Four of these hold a 3 mm aluminium deck at a fixed height over a 6 mm steel chassis plate, and pass on the load of everything above.

Measured from the chassis plate's top, the deck's underside must be at 134 mm. Plate and deck both have 9 mm holes in line. From below comes an M8 x 16 screw through the plate. On top of the deck stands another pillar with an M8 thread 18 mm deep in its foot, and your part must hold the deck and that pillar together.

When someone leans on the robot, one pillar may see 300 N of pull or push. The fitter works from the side with a spanner, among wiring, with 20 mm free all round the axis; only beside the foot of the two rear pillars does a sprung steel arm come closer, to 16 mm from the axis. Indoors and dry. We need 1,200 a year.

A spacer with a spanner grip suggests hexagon bar: the bar's own flats do the work, and the lathe only makes the ends. I take bright steel, 16 mm across flats, zinc plated. Its corners are 18.5 mm apart, well inside the room.

The body is 134 mm long. Its foot is tapped M8, 18 mm deep. The screw passes 6 mm of plate, so 10 mm of it engages. The top has an M8 stud 15 mm long, turned from the same bar. It passes the 3 mm deck and enters the upper pillar by 12 mm, which leaves 6 in that thread's depth. So the deck is clamped between two pillars without a loose stud or nut.

The load is small: 300 N on the M8 thread's 36.6 mm² is 8 MPa. The corners of both ends are turned off, so the faces bear on a round land and leave no points to scratch plate or deck.

The part in CadQuery (millimetres):

```python
"""Lower pillar."""

import math

import cadquery as cq

LEAD_IN = 0.5
CASTOR_H = 70  # from the floor to the underside of the chassis plate
BOTTOM_Z = CASTOR_H
MIDDLE_Z = 210
BOTTOM_T = 6
PILLAR_HEX = 16
PILLAR_STUD = 15
PILLAR_TAP = 18
LOWER_PILLAR = MIDDLE_Z - BOTTOM_Z - BOTTOM_T


def hexagon_bar(flats, start, end):
    """Hexagon bar that a spanner holds, with the corners of both ends turned off."""
    face, rise = flats / 2 - LEAD_IN, flats / 4
    section = (
        cq.Workplane("XY", origin=(0, 0, start))
        .polygon(6, flats / math.cos(math.radians(30)))
        .extrude(end - start)
    )
    profile = (
        cq.Workplane("XZ")
        .polyline([(0, start), (face, start), (face + rise, start + rise), (face + rise, end - rise), (face, end), (0, end)])
        .close()
    )
    return section.intersect(profile.revolve(360, (0, 0, 0), (0, 1, 0)))


pillar = (
    hexagon_bar(PILLAR_HEX, 0, LOWER_PILLAR)
    .union(cq.Workplane("XY", origin=(0, 0, LOWER_PILLAR)).circle(4).extrude(PILLAR_STUD))
    .faces(">Z")
    .chamfer(1)
    .cut(cq.Workplane("XY").circle(4).extrude(PILLAR_TAP))
)

result = pillar
```
